Between a wooden post and a six-component force meter, a test stand needs a rigid seat. Origin: centre of the post's top, z up.

- The post's top is 100 x 190 mm, with pilot holes 40 mm deep at (±28.5, ±43). The screws are 5 x 80 mm, with 10 mm countersunk heads.
- The meter is 70 mm across. Under it is a spigot, 19.9 mm across and 2 mm high.
- Four M4 screws come down through the meter on a 60 mm circle, at 0, 90, 180 and 270°, and project 7.5 mm.
- A 3 mm dowel at 45° on the same circle sets the meter's direction; 5 mm of it belongs in this piece.
- A camera bracket needs two M8 threads, 56 mm apart, in one side, at least 12 mm deep.
- Load: 15 N upward, 159 mm off centre.
- Yearly need: 500.

The meter needs a flat, stiff seat with good threads, which end-grain wood cannot give. I mill the piece from 6061-T6 bar.

Height follows from the screws: 80 mm less 40 mm of pilot hole leaves 40 mm. A width of 72 mm supports the whole 70 mm meter. At 104 mm long, the wood screws' heads lie more than 11 mm outside the meter.

The top has a 20 mm recess, 3 mm deep, so the 2 mm spigot locates without touching bottom. The M4 threads are 10 mm deep and the dowel hole 6 mm. All are cut from the top, which keeps them true to the recess.

Two M8 threads, 14 mm deep, enter one side 18 mm above the post. Tipping about the far edge gives 15 N x 195 mm = 2.9 N m. Two screws 64.5 mm away take about 23 N each.

The model, in CadQuery:

```python
"""Fixture block."""

import math
import cadquery as cq

BLOCK_W, BLOCK_L, BLOCK_H = 72, 104, 40
EDGE_BREAK, WOOD_HEAD_D = 0.4, 10
WOOD_SCREWS = [(x, y) for x in (-28.5, 28.5) for y in (-43, 43)]
SIDE_HOLE_Y, SIDE_HOLE_Z = (-28, 28), 18
SIDE_HOLE_D, SIDE_CORE_D, SIDE_THREAD, SIDE_DRILLED = 8, 6.8, 14, 19  # M8
METER_SPIGOT_D = 20
METER_FOOT_PCD = 60
DOWEL_ANGLE = 45
DOWEL_D = 3
METER_CORE_D = 3.3
METER_THREAD = 10
METER_DRILLED = 13
BLOCK_RECESS = 3
DOWEL_HOLE_L = 6
CLEAR = {2.5: 2.9, 3: 3.4, 4: 4.5, 5: 5.5, 8: 9}  # ISO 273, medium
LEAD_IN = 0.3


def polar(radius, angle):
    return (radius * math.cos(math.radians(angle)), radius * math.sin(math.radians(angle)))


METER_FOOT_HOLES = [polar(METER_FOOT_PCD / 2, a) for a in range(0, 360, 90)]
FOOT_DOWEL = polar(METER_FOOT_PCD / 2, DOWEL_ANGLE)
SIDE_HOLES = [(y, SIDE_HOLE_Z) for y in SIDE_HOLE_Y]

block = (
    cq.Workplane("XY")
    .box(BLOCK_W, BLOCK_L, BLOCK_H, centered=(True, True, False))
    .faces("|Z")
    .edges()
    .chamfer(EDGE_BREAK)
)

block = (
    block.faces(">Z")
    .workplane(origin=(0, 0, 0))
    .hole(METER_SPIGOT_D, BLOCK_RECESS)
    .faces(">Z")
    .edges("%CIRCLE")
    .chamfer(EDGE_BREAK)
)

block = (
    block.faces(">Z")
    .workplane(origin=(0, 0, 0))
    .pushPoints(WOOD_SCREWS)
    .cskHole(CLEAR[5], WOOD_HEAD_D, 90)
    .pushPoints([FOOT_DOWEL])
    .cskHole(DOWEL_D, DOWEL_D + 2 * LEAD_IN, 90, DOWEL_HOLE_L)
    .pushPoints(METER_FOOT_HOLES)
    .cskHole(4, 4 + 2 * LEAD_IN, 90, METER_THREAD)
    .pushPoints(METER_FOOT_HOLES)
    .hole(METER_CORE_D, METER_DRILLED)
)

block = (
    block.faces(">X")
    .workplane(origin=(0, 0, 0))
    .pushPoints(SIDE_HOLES)
    .cskHole(SIDE_HOLE_D, SIDE_HOLE_D + 2 * EDGE_BREAK, 90, SIDE_THREAD)
    .pushPoints(SIDE_HOLES)
    .hole(SIDE_CORE_D, SIDE_DRILLED)
)

result = block
```
